A walking robot carries its 1.5 kg battery high in the body, and this part holds it up. The battery's footprint is 90 mm wide and 70 mm deep, centred between two side walls that stand 201 mm apart inside. Two M3 screws come in through each wall, 20 and 58 mm back from the body's front and 9 mm below the battery's seat. The back panel is 78.5 mm from the front. A circuit board below reaches to 18 mm under the seat. Small leads must pass down at both sides, 68 mm from the middle and 52 mm back, through rubber grommets for 14 mm holes. When the safety line catches a fall, the battery presses down with 216 N. The body is mass-critical. One a year.

The 216 N of a caught fall sets the shape. Half of it goes to each wall, and under the 90 mm battery the bending moment is 8.4 N m. Flat sheet 1.5 mm thick would fold up, so I bend all four edges down by 14 mm. The two long lips turn 1.5 mm 5052 into a channel that sees about 52 MPa at their edges.

The lips also end 4 mm above the circuit board. Those at the short ends lie against the walls and carry clinch nuts for the screws, so no one has to hold a nut inside the body.

The shelf is 201 mm long to fill the space between the walls, and 70.5 mm deep. The corners are relieved by 4 mm, so each lip bends freely and nothing needs welding. Two 14 mm holes take the grommets. It is laser-cut, bent on the press brake and tumbled.

The model, in CadQuery:

```python
"""Shelf, drawn upside down: the battery's seat lies on z = 0, and the lips rise from it.
The origin lies in the middle, 39.25 mm behind the body's front, and +y points to that front."""

import math

import cadquery as cq

BODY_W = 204
BODY_D = 80
SHEET, BEND_R, LIP, LIP_HOLE = 1.5, 1.5, 14, 9
NOTCH = 4  # corner relief of a tray
FRAME_D = BODY_D - SHEET
CLINCH_HOLE = {3: 4.2, 5: 6.4}
SHELF_SCREWS_Y = (20, 58)
SHELF_L, SHELF_W = BODY_W - 2 * SHEET, FRAME_D - 2 * NOTCH
GROMMET_X = 68
GROMMET_Y = 52
GROMMET_HOLE = 14

bend = BEND_R + SHEET


def lip(plane, middle, run):
    """A bent lip of length run, its outer face through middle."""
    outer, inner = bend * math.sqrt(0.5), BEND_R * math.sqrt(0.5)
    return (
        cq.Workplane(plane, origin=middle)
        .moveTo(-bend, 0)
        .threePointArc((-bend + outer, bend - outer), (0, bend))
        .lineTo(0, LIP)
        .lineTo(-SHEET, LIP)
        .lineTo(-SHEET, bend)
        .threePointArc((-bend + inner, bend - inner), (-bend, SHEET))
        .close()
        .extrude(run / 2, both=True)
    )


long_lip = lip("YZ", (0, SHELF_W / 2, 0), SHELF_L - 2 * NOTCH)
end_lip = lip("XZ", (SHELF_L / 2, 0, 0), SHELF_W - 2 * NOTCH)

holes = (
    cq.Workplane("XY")
    .pushPoints([(s * GROMMET_X, FRAME_D / 2 - GROMMET_Y) for s in (-1, 1)])
    .circle(GROMMET_HOLE / 2)
    .extrude(SHEET)
)
lip_holes = (
    cq.Workplane("YZ")
    .pushPoints([(FRAME_D / 2 - y, LIP_HOLE) for y in SHELF_SCREWS_Y])
    .circle(CLINCH_HOLE[3] / 2)
    .extrude(SHELF_L, both=True)
)

result = (
    cq.Workplane("XY")
    .rect(SHELF_L - 2 * NOTCH, SHELF_W - 2 * bend)
    .extrude(SHEET)
    .union(cq.Workplane("XY").rect(SHELF_L - 2 * bend, SHELF_W - 2 * NOTCH).extrude(SHEET))
    .union(long_lip)
    .union(long_lip.mirror("XZ"))
    .union(end_lip)
    .union(end_lip.mirror("YZ"))
    .cut(holes)
    .cut(lip_holes)
)
```
